A radial fan of 236 mm diameter draws 0.083 m³/s of cooling air through an alternator, and a baffle must stop that air from slipping back over the open edges of the blades. Along the shaft from those edges, the fan's hub ends at 2 mm and the windings' end turns, a ring of 170 to 244 mm diameter, begin at 10 mm and need 5.5 mm of clearance from earthed metal; the steel shell around them has a 274 mm bore. During assembly the stator slides over the finished rotor, 154 mm in diameter, the shaft here is 58 mm thick, the air reaches about 65 °C, and 20,000 sets are built a year.

The baffle has to cover the outer part of the blades and leave the middle open for the air. A flat ring does that. I blank it from 1.5 mm S235 in a compound die, which cuts both edges in one stroke and so keeps them concentric. Steel lets it be welded into the shell.

The outside is 273.8 mm, so it drops into the 274 mm bore with almost no gap to leak.

The eye is 164 mm, because the rotor has to pass through it: 5 mm is left all round. The air then has π/4 × (164² - 58²) = 18,500 mm² around the shaft, and moves at 0.083 / 0.0185 = 4.5 m/s.

Lengthwise the ring sits 2.5 mm from the blades' edges. At 1.5 mm thick it ends 6 mm before the end turns; a 3 mm plate in the same place would leave only 4.5 mm, less than the clearance asked for.

The part in CadQuery (millimetres):

```python
"""Air baffle. Shrouds the fan's blades, so that the core's air ways and the end turns lie on its suction side.
The shaft runs along y: the blades' open edges are at y = 18, and the fan's hub ends at y = 20."""

import cadquery as cq

SHELL_D = 284
SHELL_T = 5
CORE_BORE = 156
AIR_GAP = 1
ROTOR_D = CORE_BORE - 2 * AIR_GAP
FAN_Y = (-16, 20)
AIR_BAFFLE_Y, AIR_BAFFLE_EYE = (FAN_Y[1] + 0.5, FAN_Y[1] + 2), ROTOR_D + 10

result = (
    cq.Workplane("XZ", origin=(0, AIR_BAFFLE_Y[0], 0))
    .circle((SHELL_D - 2 * SHELL_T - 0.2) / 2)
    .circle(AIR_BAFFLE_EYE / 2)
    .extrude(-(AIR_BAFFLE_Y[1] - AIR_BAFFLE_Y[0]))
)
```
